This pin joins one end of a lifting handle to a slider on the side of a pool cleaner. Measure x outward from the robot's middle.

The slider's front wall lies at x 159.9 to 162.7 and has an oval hole, 9.4 by 8.6 mm. Behind it is a pocket, open at the back to the body's wall at x = 145.9. The pin must swing there, rock 16° each way and float in and out by 8 mm, yet never pull through.

The handle's arm begins at x = 175 with a round bore for 8 mm, then a hexagonal socket of 6.6 mm across flats from x = 195.5 to 208. An M4 × 16 screw comes from outside, with its head seated at x = 211. It must be possible to start and undo it with nothing to hold behind.

Lifting puts 100 N across the pin. It stays in chlorinated water. We need 12,000 a year.

Chlorinated water and a lifting load call for stainless 316. At 12,000 a year the pin is cold headed from wire, with head and hexagon formed in the die; only the M4 hole is drilled and tapped.

The shank is 8 mm. The weakest section is the root of the tapped hexagon: with no help from the arm's round bore, 100 N at 34 mm gives 3,400 / 25 = 136 MPa there, which this steel bears.

The 12 mm head can't pass the slider's hole. It is 5.5 mm thick, which leaves just over 8 mm of float before it meets the body. There it backs the pin up while the screw is started. Both its faces are coned, so it can rock against the wall in front and the body behind.

The hexagon, 6.5 mm across flats and 13 mm long, sits in the arm and stops the pin turning with the screw. The thread is 14 mm deep for the screw's 13 mm.

CAD program (CadQuery, mm):

```python
"""Pivot pin. Its z points outward like the brief's x; z = 0, where head and shank meet, lies at x = 159.2."""

import math

import cadquery as cq

PIN_D, PIN_HEAD_D, PIN_HEAD_T, PIN_X, PIN_END = 8, 12, 5.5, 159.2, 208
PIN_HEX, PIN_HEX_L, PIN_THREAD_L, PIN_DRILL_L = 6.5, 13, 14, 18


def turned(profile):
    """A solid of revolution about Z from (radius, z) corners."""
    return cq.Workplane("XZ").polyline(profile).close().revolve(360, (0, 0, 0), (0, 1, 0))


PIN_L = PIN_END - PIN_X
PIN_PROFILE = [(0, -PIN_HEAD_T), (2, -PIN_HEAD_T), (PIN_HEAD_D / 2, -2), (PIN_HEAD_D / 2, -0.4), (PIN_D / 2, 0), (PIN_D / 2, PIN_L - 1), (PIN_D / 2 - 1, PIN_L), (0, PIN_L)]


def pin_blank():
    around_hex = (
        cq.Workplane("XY", origin=(0, 0, PIN_L))
        .circle(PIN_D)
        .polygon(6, PIN_HEX / math.cos(math.pi / 6))
        .extrude(-PIN_HEX_L)
    )
    return turned(PIN_PROFILE).cut(around_hex)


floor, thread = PIN_L - PIN_DRILL_L, PIN_L - PIN_THREAD_L
pin = pin_blank().cut(
    turned([(0, floor - 1), (1.65, floor), (1.65, thread), (2, thread), (2, PIN_L), (0, PIN_L)])  # M4
)

result = pin
```
